In an indoor delivery robot this part carries the floor of the goods bay, with 100 N of goods, on four M4 threaded standoffs whose tops are z = 0 at (±90, -100) and (±128, 70) mm from the body's upright axis, y to the front. The bay's moulded liner lies flat on it, from y = -145 to a front arc of radius 178 and up to 267 wide, while a swinging link turns below, its hub screw reaching z = -4 at the axis; an M4 threaded stop, 7 long, must hang at (115, 105) to keep that link down. Upright posts have their inner faces at x = ±140, a curved door passes at radius 181, and 3,000 parts are needed a year.

The liner needs a flat seat with nothing standing above it, and the link needs the plate to stay clear of its hub screw.

- **Material and process:** 3 mm aluminium 5052-H32 sheet, laser-cut, then drilled and countersunk in a jig.
- **Thickness:** 100 N in the middle of a strip 256 long and 200 wide gives 6.4 N m / 300 mm³ = 21 MPa and about 1.1 mm of sag. Some 4 mm are free.
- **Holes:** all five are countersunk to 9 mm for M4 flat heads, so the liner lies on the sheet. The sink is 2.25 deep and leaves 0.75 of straight hole.
- **Outline:** the front follows the liner's radius of 178, which leaves 3 mm to the door. The back is cut straight at y = -145. The sides are 276 apart: they hold the liner at its widest and clear the posts by 2 mm.

CAD program (FreeCAD, mm):

```python
"""Bay plate."""

import math
import FreeCAD as App
import Part
from FreeCAD import Vector

FAR = 300  # a distance from the axis that lies outside the robot
CLEAR = {3: 3.4, 4: 4.5, 5: 5.5}  # clearance holes, ISO 273 medium
SINK_D = 9
HATCH_SWING = 95
LINK_BEARING = 90 - HATCH_SWING / 2
BAY_PLATE_W = 276
BAY_PLATE_T = 3
BAY_R = 178
LINER_BACK_Y = -145
KEEPER_R = 156


def polar(radius, bearing):
    return radius * math.cos(math.radians(bearing)), radius * math.sin(math.radians(bearing))


def pair(x, y):
    return [(-x, y), (x, y)]


BAY_POSTS = pair(90, -100) + pair(128, 70)
KEEPER_AT = polar(KEEPER_R, LINK_BEARING)


plate = Part.makeCylinder(BAY_R, BAY_PLATE_T)
plate = plate.common(
    Part.makeBox(BAY_PLATE_W, FAR - LINER_BACK_Y, BAY_PLATE_T, Vector(-BAY_PLATE_W / 2, LINER_BACK_Y, 0))
)

sink_depth = (SINK_D - CLEAR[4]) / 2  # 90 degree countersink
for x, y in [*BAY_POSTS, KEEPER_AT]:
    plate = plate.cut(Part.makeCylinder(CLEAR[4] / 2, BAY_PLATE_T, Vector(x, y, 0)))
    plate = plate.cut(
        Part.makeCone(CLEAR[4] / 2, SINK_D / 2, sink_depth, Vector(x, y, BAY_PLATE_T - sink_depth))
    )

result = plate
Part.show(result)
```
